Three bell cranks, one per pole, are joined by rods so that the breaker's poles switch together. Design the upright pin that holds the rods' ends in a crank's arm.

The arm is aluminium, 70 mm thick, with a slot of 50.4 mm midway and 20 mm holes through both cheeks. In the slot lie two rod-end balls, one on the other, each 25 mm wide with a 20 mm bore. On one pole a spacer replaces the lower ball.

Worst case, held for months with the breaker closed: the upper rod pulls with 35 kN one way, and the lower one with 23 kN the other way.

With the lid of the linkage box on, there is 35 mm of room above the arm and 20 mm below it. With the lid off, the box is open above, and fitters put the pin in from there, by hand, and must be able to take it out again. The linkage box is outdoors, at -30 to +40 °C. 10,000 operations; 900 pins a year.

Opposed pulls on two stacked balls bend this pin more than they shear it. The upper cheek takes 18 kN, 17.6 mm from the upper ball's middle. With the pull spread over the ball's width, the moment is 18,000 × 17.6 − 35,000 × 25/8 = 207,000 N mm. On a 20 mm pin that gives 207,000 / 782 = 265 MPa, too much for plain mild steel. The pin is turned from heat-treated 42CrMo4 bar, which needs no hardening afterwards.

Its diameter is 19.97 mm, so it slides in by hand with 0.03 mm of play. A 28 mm head, 4 mm thick, rests on the arm and carries the pin's weight. An undercut below it lets the head sit flat.

A groove 70 mm under the head takes a standard circlip, which only has to stop the pin from creeping up, and comes off with pliers. The end stands 4.5 mm out of the arm, well within the 20 mm, and is chamfered to find its way through the balls.

The model, in CadQuery:

```python
"""Rod pin."""

import cadquery as cq

CIRCLIPS = {16: (15.2, 1, 2.2, 3.7), 20: (19, 1.2, 2.6, 4), 25: (23.9, 1.2, 3, 4.4), 40: (37.5, 1.75, 4.4, 6)}  # DIN 471: groove, thickness, width of the ring and of its lugs
PIN_PLAY = 0.03
PIN_RIM = 4
RELIEF_L, RELIEF_DEPTH, RELIEF_R = 3.5, 0.7, 0.6  # beside a ground diameter's shoulder
CRANK_T = 70
ROD_PIN_D = 20

diameter = ROD_PIN_D
grip = CRANK_T
play = PIN_PLAY
head = 4

radius, end = (diameter - play) / 2, -grip - 4.5
root = radius - RELIEF_DEPTH
rim = diameter / 2 + PIN_RIM
pin = (
    cq.Workplane("XZ")
    .moveTo(0, end)
    .lineTo(radius - 1, end)
    .lineTo(radius, end + 1)
    .lineTo(radius, -RELIEF_L)
    .lineTo(root, -RELIEF_L / 3)
    .lineTo(root, -RELIEF_R)
    .tangentArcPoint((RELIEF_R, RELIEF_R), relative=True)
    .lineTo(rim, 0)
    .lineTo(rim, head - 1)
    .lineTo(rim - 1, head)
    .lineTo(0, head)
    .close()
    .revolve(360, (0, 0, 0), (0, 1, 0))
)

groove, thickness, *_ = CIRCLIPS[diameter]
circlip_groove = (
    cq.Workplane("XY", origin=(0, 0, -grip))
    .circle(diameter)
    .circle(groove / 2)
    .extrude(-(thickness + 0.1))
)

result = pin.cut(circlip_groove)
```
